Design the piece that joins a rain sampler's post to the two side plates of its head. The head overhangs the post by more than half a metre and tries to twist this piece.

Datum: the post's axis, heights from the ground.

1. The post is 60 mm square, aluminium, with its top at 1,043 mm. The piece sits against its rear face, 30 mm behind the axis, and may not rise above the post.
2. At each side an aluminium end plate has its inner face 149 mm from the middle. It spans heights 938 to 1,048 mm and reaches 75 mm behind the axis. Leave room for a weld round the joint.
3. Each side brings up to 50 N m of twist about the piece's length. The twist from post to end plate must stay under 0.1°.
4. It stands outdoors for ten years; no water may collect.
5. Yearly need: 100.

Twist decides the section, so it has to be closed. I use rectangular tube, 100 × 40 × 2 mm in 6061-T6, sawn to 298 mm to fit between the end plates.

The tube's mid-wall encloses 38 × 98 mm. At 50 N m the shear is 50,000 / (2 × 3,724 × 2) = 3.4 MPa. Over the 119 mm from post to end plate it twists about 0.03°. An open channel of the same outline and wall would be some 850 times softer, which rules it out.

The 100 mm side stands upright against the post, for a long weld. Top and bottom stay 5 mm inside the end plates' edges, and so does the rear face, which leaves a land for the fillet.

The end plates close the tube. An 8 mm hole in the underside vents it during welding and drains it afterwards.

The model, in CadQuery:

```python
"""Cross member. A closed tube behind the post, since the overhanging head twists it.

The origin is the middle of the tube, 50 behind the post's axis and 993 above the ground. X points to the rear, Y up, Z along the tube.
"""

import cadquery as cq

PANEL = 3
BLOCK = 8
LIGHT_WALL = 2  # of the tube
DRAIN = 8
HALF_WIDTH = 160  # over the side plates
INSIDE = HALF_WIDTH - PANEL
MEMBER_HEIGHT = 100
MEMBER_DEPTH = 40

member = (
    cq.Workplane("XY")
    .rect(MEMBER_DEPTH, MEMBER_HEIGHT)
    .rect(MEMBER_DEPTH - 2 * LIGHT_WALL, MEMBER_HEIGHT - 2 * LIGHT_WALL)
    .extrude(INSIDE - BLOCK, both=True)
    .faces("<Y")
    .workplane()
    .hole(DRAIN, LIGHT_WALL)  # vent and drain
)

result = member
```
